This wheel brings a motor's drive to the hollow input shaft of a robot's forearm reducer. Zero measures from the shaft's shoulder toward its free end.

- Shaft: steel, 46 mm seat, 14 mm long, with a 6 mm parallel key. Cables run through the shaft, so no end screw is possible.
- Belt: HTD 5M, 355 mm long, 9 mm wide. It goes on from the free end.
- Motor pulley: 30 teeth, 84.3 mm away, with a lip on both sides.
- Speed up to 3,500 rpm, peak torque about 6.5 N m, reversing all day.
- The shaft may reach 80 °C; the wheel must not work loose.
- It may be heated to 120 °C for fitting, with the shaft backed.
- Needed: 400 a year.

The belt and the centre distance fix the tooth count: 2×84.3 + 2.5×(30 + 44) + 1.5 = 355 mm, so 44 teeth. The blank is turned from aluminium 6061, which keeps the inertia low. The grooves are milled and the keyway broached.

With no end screw, the fit alone must hold the pulley in place. The bore is 45.9 mm, 0.1 mm tight. Aluminium grows faster than steel by about 11 µm per metre and kelvin. At 80 °C the fit loses 0.011×0.046×60 ≈ 0.03 mm, and 0.07 mm of grip remains. Warming to 120 °C opens the bore by about 0.1 mm, so it presses on easily.

The pulley fills the 14 mm seat. One lip, 2 mm thick and 76 mm across, stands at the shoulder. The free end has none, so that the belt can slide on; the motor pulley's two lips keep it in line.

The part in build123d (millimetres):

```python
"""J4 pulley."""

import math
from collections import namedtuple
from build123d import *

LEAD_IN = 0.5
NEAR = (0, -1, 0)
TOP = (0, 0, 1)
CENTRE, SEAM = (0, 0), 53
Hub = namedtuple("Hub", "u v r")  # a circle in an outline; a plain (u, v, r) is a corner with its radius


def polar(r, angle, centre=CENTRE):
    return centre[0] + r * math.cos(math.radians(angle)), centre[1] + r * math.sin(math.radians(angle))


def spot(side, level, at=CENTRE):
    """The point at this level along a side's axis; at gives the other two of x, y, z."""
    place = list(at)
    place.insert([abs(c) for c in side].index(1), level)
    return Vector(*place)


def heading(a, b):
    """The direction of the tangent from circle a to circle b; a hollow has a negative radius."""
    return math.atan2(b[1] - a[1], b[0] - a[0]) - math.asin((b[2] - a[2]) / math.dist(a[:2], b[:2]))


def circles(outline):
    """The circle of each hub and corner of an outline, which runs anticlockwise."""
    pegs = [c if isinstance(c, Hub) else (*c[:2], 0) for c in outline]
    found = []
    for k, corner in enumerate(outline):
        if not isinstance(corner, Hub):
            come, go = heading(pegs[k - 1], pegs[k]), heading(pegs[k], pegs[(k + 1) % len(pegs)])
            half = math.remainder(go - come, math.tau) / 2
            r = math.copysign(corner[2], half)
            corner = (*polar(r / math.cos(half), math.degrees(come + half) + 90, corner), r)
        found.append(tuple(corner))
    return found


def arcs(outline, inset=0):
    """Start, middle and end of each arc of an outline, set in by inset."""
    rings = [(u, v, r - inset) for u, v, r in circles(outline)]
    found = []
    for k, ring in enumerate(rings):
        come, go = heading(rings[k - 1], ring), heading(ring, rings[(k + 1) % len(rings)])
        sweep = (go - come) % math.tau if ring[2] > 0 else -((come - go) % math.tau)
        found.append([polar(ring[2], math.degrees(come + sweep * t) - 90, ring) for t in (0, 0.5, 1)])
    return found


def contour(outline, level=0, inset=0, side=NEAR):
    """An outline as a wire of arcs and lines."""
    bends = [[spot(side, level, p) for p in arc] for arc in arcs(outline, inset)]
    pairs = zip(bends, bends[1:] + bends[:1])
    return Wire([edge for a, b in pairs for edge in (Edge.make_three_point_arc(*a), Edge.make_line(a[2], b[0]))])


def block(x, y, z):
    return Solid.make_box(x[1] - x[0], y[1] - y[0], z[1] - z[0], Plane((x[0], y[0], z[0])))


def plan(outline, inset=0):
    """An outline as a flat face."""
    if len(outline) == 1:
        return Face(Wire.make_circle(outline[0].r - inset, Plane((*outline[0][:2], 0))))
    return Face(contour(outline, 0, inset, TOP))


def eased(*profile):
    """A profile of points (radius, height), with a chamfer at each that has a third size."""
    points = []
    for k, (r, z, *chamfer) in enumerate(profile):
        neighbours = profile[k - 1][:2], profile[(k + 1) % len(profile)][:2]
        shares = [(n, chamfer[0] / math.dist((r, z), n)) for n in neighbours] if chamfer else [((r, z), 0)]
        points += [(r + (n[0] - r) * share, z + (n[1] - z) * share) for n, share in shares]
    return points


def section(profile):
    """Half the section of a turned piece."""
    return Face(Wire.make_polygon([(*polar(r, SEAM), z) for r, z in profile]))


Wave = namedtuple("Wave", "flange flange_z front front_z back back_z output output_z race roller cup hub bore seat seat_z key")
J4_WAVE = Wave(132, (0, 16), 112, 22, 102, -36, 100, (0, 30), 100, 8, 82, 50, 36, 46, (-77, -63), 6)
KEYWAY = {5: 2.3, 6: 2.8, 8: 3.3, 10: 3.3}  # DIN 6885: depth in the hub
BELT_PITCH = 5
CORD = 0.57
GROOVE_R, GROOVE_DEPTH, GROOVE_FLANK, TOOTH_R = 1.65, 2.16, 6, 0.48  # HTD 5M
J4_TEETH = (30, 44)
PULLEY_FLANGE = 2
PULLEY_LIP = 3.5
PULLEY_WIDTH = 14
SHRINK_FIT = 0.1  # interference of H7/x6: an aluminium hub stays tight on a hot steel shaft


def keyway(bore, key, start, end):
    return block((0, bore / 2 + KEYWAY[key]), (-key / 2, key / 2), (start, end))


def pulley_radius(teeth):
    return teeth * BELT_PITCH / math.tau - CORD


def pulley_blank(teeth, bore):
    r = pulley_radius(teeth)
    lip = round(r + PULLEY_LIP)
    return eased((bore / 2, 0, LEAD_IN), (lip, 0, 0.3), (lip, PULLEY_FLANGE), (r + 0.2, PULLEY_FLANGE), (r + 0.2, PULLEY_WIDTH, 0.5), (bore / 2, PULLEY_WIDTH, LEAD_IN))


def pulley_teeth(teeth):
    """The outline of a toothed pulley: each groove has a round bottom, flanks that open outward and a radius at both tips."""
    bottom, tip = pulley_radius(teeth) - GROOVE_DEPTH + GROOVE_R, pulley_radius(teeth) - TOOTH_R
    half = GROOVE_FLANK + math.degrees(math.asin((GROOVE_R + TOOTH_R - bottom * math.sin(math.radians(GROOVE_FLANK))) / tip))
    return [Hub(*polar(r, 360 * k / teeth + aside), size) for k in range(teeth) for r, aside, size in ((tip, -half, TOOTH_R), (bottom, 0, -GROOVE_R), (tip, half, TOOTH_R))]


teeth = J4_TEETH[1]
bore = J4_WAVE.seat - SHRINK_FIT
key = J4_WAVE.key

with BuildPart() as wheel:
    revolve(section(pulley_blank(teeth, bore)), Axis.Z)
    with BuildSketch(Plane.XY.offset(PULLEY_FLANGE)):
        Circle(pulley_radius(teeth) + 1)
        add(plan(pulley_teeth(teeth)), mode=Mode.SUBTRACT)
    extrude(amount=PULLEY_WIDTH, mode=Mode.SUBTRACT)
    add(keyway(bore, key, 0, PULLEY_WIDTH), mode=Mode.SUBTRACT)

result = wheel.part
```
